This is the lower deck of a 193 g quadcopter, and it carries everything else. From an origin midway between the motors (x left, y rearward, mm), the motors sit at (±47, ±35.5), each with four M2 threads on a 9 mm circle and a shaft end needing a 4.2 opening; M2 deck posts stand at (±10.3, -28.8) and (±8.8, 42), and M2 electronics screws at (±18, 0) and (0, ±18). Two upright camera plates, 2 thick, enter at x = ±9.4 with tabs 5 long centred on y = -37.3 and front edges ahead of y = -44.9, a USB plug 12.35 x 6.5 passes at y = 25.2 with a button behind it at y = 31, and an aerial lead passes at (±5.5, -21.5), on either side. A printed foot, made to follow the plate's outline, wraps the plate under each motor. A flat fall pushes each motor up with about 77 N, which should bend its support less than 4 mm; we can't cut carbon fibre, and need 300 a year.

Stiffness at the motors decides this part. I rout it in one piece from 3.2 mm glass-epoxy, so no joint sits between motor and body. Each motor gets an arm 5.5 mm wide toward the middle and a brace 3.4 mm wide straight across to the body. As plain cantilevers they give 13.7 and 14.1 N/mm; with the body flexing I count on 21 N/mm, so 77 N bends the tip 3.7 mm. I estimate breakage near 90 N at the brace's root, to be tested. Roots there are filleted to 3 mm.

The tips are rounded seven-sided pads, 9 mm from axis to flat. The tab slots are 2.1 x 5.05 mm, and the 1.2 mm cutter runs out sideways at their corners so that square tabs seat. A 13 x 11.5 mm opening at the tail passes the plug and uncovers the button. A second vent, 13 mm square, lies under the electronics. One broken arm costs the whole plate.

The part in CadQuery (millimetres):

```python
"""Bottom plate."""

import math
import cadquery as cq

MOTOR_X, MOTOR_Y = 47, 35.5  # 118 across the diagonal
PLATE_T = 3.2
FRONT_POST, REAR_POST = (10.3, -28.8), (8.8, 42)
POSTS = [(side * x, y) for x, y in (FRONT_POST, REAR_POST) for side in (-1, 1)]
M2_CLEAR = 2.2
ARM_ANGLE, ARM_W, ARM_L = 49.5, 5.5, 47  # each arm runs from its motor toward the middle
BRACE_W = 3.4
TIP_SIDES, TIP_APOTHEM, TIP_CORNER = 7, 9, 5.5  # the pad under each motor
ROOT_FILLET, TIP_FILLET = 3, 1.2
CUTTER_R = 0.6  # least inside radius of the routed plates
MOTOR_PCD, MOTOR_CENTRE = 9, 4.2  # standard motor face: 4 x M2 on a 9 mm circle
STACK_PITCH = 25.5  # standard whoop pattern, set as a diamond
STACK_R = STACK_PITCH / math.sqrt(2)
STACK = [(STACK_R, 0), (0, STACK_R), (-STACK_R, 0), (0, -STACK_R)]
VENT_SIDE, TAIL_VENT, TAIL_VENT_Y = 13, (13, 11.5), 27.4  # the tail vent passes a USB-C plug, 12.35 x 6.5, and opens on the boot button
COAX_SLOT, COAX_SLOT_AT = (5, 2.6), (5.5, -21.5)
GUARD_X, GUARD_T, GUARD_PLAY = 9.4, 2, 0.05
TAB_Y = -37.3
TAB_L = 5
HORN_Y = -44.9
NOSE_Y = -46.3
NOSE = [(0, -39.2, 7), (7.1, NOSE_Y, 0.5), (GUARD_X - GUARD_T / 2 - GUARD_PLAY, NOSE_Y, 0.3), (GUARD_X - GUARD_T / 2 - GUARD_PLAY, HORN_Y + CUTTER_R, CUTTER_R),
        (GUARD_X + GUARD_T / 2 + GUARD_PLAY, HORN_Y + CUTTER_R, CUTTER_R), (GUARD_X + GUARD_T / 2 + GUARD_PLAY, NOSE_Y, 0.4)]
BOTTOM_HALF = [*NOSE, (13.3, NOSE_Y, 1.2), (13.3, -26, 10), (11.8, -19, 10), (12.4, -10, 5), (19, -3.5, 0), (19, 3.5, 0), (12.4, 10, 5), (12.4, 45.5, 3.4), (5.5, 45.5, 3), (0, 41.5, 6)]
ROTORS = {"front right": (-1, -1, 18), "front left": (1, -1, -73), "rear left": (1, 1, -57), "rear right": (-1, 1, -146)}  # side, end, angle of the first blade


def outline(corners):
    """A plate from corners (x, y, radius)."""
    points, bends = [cq.Vector(x, y, 0) for x, y, _ in corners], []
    for before, point, after, (_, _, radius) in zip(points[-1:] + points, points, points[1:] + points[:1], corners):
        back, on = (before - point).normalized(), (after - point).normalized()
        half = back.getAngle(on) / 2
        bend = [point + back * (radius / math.tan(half)), point + (back + on).normalized() * (radius / math.sin(half) - radius), point + on * (radius / math.tan(half))] if radius else [point]
        bends.append([(p.x, p.y) for p in bend])
    plan = cq.Workplane("XY").moveTo(*bends[-1][-1])
    for bend in bends:
        plan = plan.lineTo(*bend[0])
        if len(bend) == 3:
            plan = plan.threePointArc(bend[1], bend[2])
    return plan.close().extrude(PLATE_T)


def both_sides(half):
    return [*half, *[(-x, y, r) for x, y, r in reversed(half) if x]]


def arm(side, end):
    """At a motor's axis, with X along its arm toward the middle."""
    angle = math.degrees(math.atan2(-end * math.sin(math.radians(ARM_ANGLE)), -side * math.cos(math.radians(ARM_ANGLE))))
    return cq.Location((side * MOTOR_X, end * MOTOR_Y, 0), (0, 0, 1), angle)


def tip():
    """The rounded outline of an arm's tip, which the foot follows."""
    reach = TIP_APOTHEM / math.cos(math.pi / TIP_SIDES)
    return outline([(reach * math.cos(a), reach * math.sin(a), TIP_CORNER) for a in (2 * math.pi * k / TIP_SIDES for k in range(TIP_SIDES))])


MOTOR_HOLES = [(MOTOR_PCD / 2 * math.cos(a), MOTOR_PCD / 2 * math.sin(a)) for a in (math.radians(45 + 90 * k) for k in range(4))]
TAB_SLOTS = [(side * GUARD_X, TAB_Y) for side in (-1, 1)]


def tab_slot():
    """It fits a camera plate's tab on all four sides."""
    width, length = GUARD_T + 2 * GUARD_PLAY, TAB_L + GUARD_PLAY
    return (
        cq.Sketch()
        .rect(width, length)
        .rarray(width, length - 2 * CUTTER_R, 2, 2)
        .circle(CUTTER_R)  # the cutter runs out sideways at the corners
        .reset()
        .clean()
    )


def arm_outline():
    """The rear right arm with its pad and its half of the brace, blended into each other."""
    beam = cq.Workplane("XY").box(ARM_L, ARM_W, PLATE_T, centered=(False, True, False))
    brace = cq.Workplane("XY", origin=(-MOTOR_X, MOTOR_Y, 0)).box(MOTOR_X, BRACE_W, PLATE_T, centered=(False, True, False))
    return (
        cq.Workplane(obj=tip().union(beam).val().moved(arm(-1, 1)))
        .union(brace)
        .faces("<Z")
        .wires()
        .toPending()
        .offset2D(TIP_FILLET)
        .offset2D(-TIP_FILLET)
        .extrude(PLATE_T, combine=False)
    )


# the roots of the arms and braces, where they meet the body and each other
plate = (
    arm_outline()
    .mirror("YZ", union=True)
    .mirror("XZ", union=True)
    .union(outline(both_sides(BOTTOM_HALF)))
    .edges("|Z")
    .filter(lambda e: abs(e.Center().x) < 21 and (abs(e.Center().y) < 6 or abs(abs(e.Center().y) - MOTOR_Y) < BRACE_W))
    .fillet(ROOT_FILLET)
)

vent = cq.Sketch().rect(VENT_SIDE, VENT_SIDE, 45).vertices().fillet(2).reset()
tail_vent = cq.Sketch().rect(*TAIL_VENT).vertices().fillet(2.5).reset()
plate = (
    plate.pushPoints(TAB_SLOTS)
    .placeSketch(tab_slot())
    .cutThruAll()
    .pushPoints([(0, 0)])
    .placeSketch(vent)  # air for the speed controllers
    .cutThruAll()
    .pushPoints([(0, TAIL_VENT_Y)])
    .placeSketch(tail_vent)
    .cutThruAll()
    .pushPoints([(side * COAX_SLOT_AT[0], COAX_SLOT_AT[1]) for side in (-1, 1)])
    .slot2D(*COAX_SLOT, 90)
    .cutThruAll()
)

motors = [arm(side, end) for side, end, _ in ROTORS.values()]
plate = (
    plate.pushPoints(POSTS + STACK)
    .circle(M2_CLEAR / 2)
    .cutThruAll()
    .pushPoints([motor.toTuple()[0] for motor in motors])
    .circle(MOTOR_CENTRE / 2)
    .cutThruAll()
    .pushPoints([(motor * cq.Location((x, y, 0))).toTuple()[0] for motor in motors for x, y in MOTOR_HOLES])
    .circle(M2_CLEAR / 2)
    .cutThruAll()
)

result = plate
```
